The 5 kg engine and generator set of a drone needs a carrier between its feet and four rubber mounts. One per aircraft, 60 a year.

Positions are from the body's centre, x right and y forward. The engine's feet have M6 threads at x = ±34, y = 165 and 285, and stand on the carrier's top. The mounts have M6 threads and 15 mm faces at x = ±126, y = 120 and 285, all at one height. Finned cylinders cover y = 135 to 221 out to x = 158, seen from above. The mount screws must be reached by a straight driver from above.

Each mount has 110 N/mm and stops hard after 2 mm. The carrier must be at least twice as stiff, or the generator swings into its heat shield. A hard landing puts 700 N on one front mount. The air is warm and oily.

Feet and mounts lie in two parallel planes, so a flat frame joins them. Laser-cutting 12 mm plate gives depth where the bending is, with narrow arms to save weight.

The front arms run straight out and taper from 10 to 6 mm. As a cantilever of about 83 mm free length and 8 mm mean width, one has 3 × 71,000 × 1,152 / 83³ = about 430 N/mm, over three times its mount. The rear arms taper from 7 to 6 mm and reach about 250 N/mm. They sweep back to y = 120, so that the driver passes behind the cylinders.

A load of 700 N at 83 mm gives about 250 MPa at the front arm's root. That calls for 7075-T6, which yields at about 500.

Cross bars and one lengthwise bar join the four 18 mm bosses at the feet. All holes are 6.6 mm, for M6 screws.

CAD program (FreeCAD, mm):

```python
"""Engine cradle. Its arms taper from the engine's feet to the mounts. The rear ones sweep back, so that a driver passes the cylinders."""

import math
import FreeCAD as App
import Part
from FreeCAD import Vector

MOUNT_X = 126
MOUNT_Y = (120, 285)
FOOT_X = 34
FOOT_Y = (165, 285)
CRADLE_T, CRADLE_ARMS, CRADLE_TIP, CRADLE_BOSS, CRADLE_EYE, CRADLE_HOLE = 12, (7, 10), 6, 18, 15, 6.6
MOUNTS = [Vector(s * MOUNT_X, y, 0) for s in (1, -1) for y in MOUNT_Y]
FEET = [Vector(s * FOOT_X, y, 0) for s in (1, -1) for y in FOOT_Y]
Z = Vector(0, 0, 1)

solids = []
for foot, mount, root in zip(FEET, MOUNTS, 2 * CRADLE_ARMS):
    reach = mount - foot
    angle = math.degrees(math.atan2(reach.y, reach.x))
    outline = Part.makePolygon([
        Vector(0, -root / 2, 0),
        Vector(reach.Length, -CRADLE_TIP / 2, 0),
        Vector(reach.Length, CRADLE_TIP / 2, 0),
        Vector(0, root / 2, 0),
        Vector(0, -root / 2, 0),
    ])
    arm = Part.Face(outline).extrude(Vector(0, 0, CRADLE_T))
    solids.append(arm.rotated(Vector(0, 0, 0), Z, angle).translated(foot))
    # the seams of the boss and the eye lie inside the arm
    solids.append(Part.makeCylinder(CRADLE_BOSS / 2, CRADLE_T, foot).rotated(foot, Z, angle))
    solids.append(Part.makeCylinder(CRADLE_EYE / 2, CRADLE_T, mount).rotated(mount, Z, angle + 180))
for y, root in zip(FOOT_Y, CRADLE_ARMS):
    solids.append(Part.makeBox(2 * FOOT_X, root, CRADLE_T, Vector(-FOOT_X, y - root / 2, 0)))
solids.append(Part.makeBox(CRADLE_TIP, FOOT_Y[1] - FOOT_Y[0], CRADLE_T, Vector(-CRADLE_TIP / 2, FOOT_Y[0], 0)))

cradle = solids[0].multiFuse(solids[1:]).removeSplitter()
cradle = cradle.makeFillet(5, [e for e in cradle.Edges if e.BoundBox.ZLength > CRADLE_T / 2])
holes = [Part.makeCylinder(CRADLE_HOLE / 2, CRADLE_T + 2, p - Z) for p in MOUNTS + FEET]
cradle = cradle.cut(Part.makeCompound(holes))

result = cradle
Part.show(result)
```
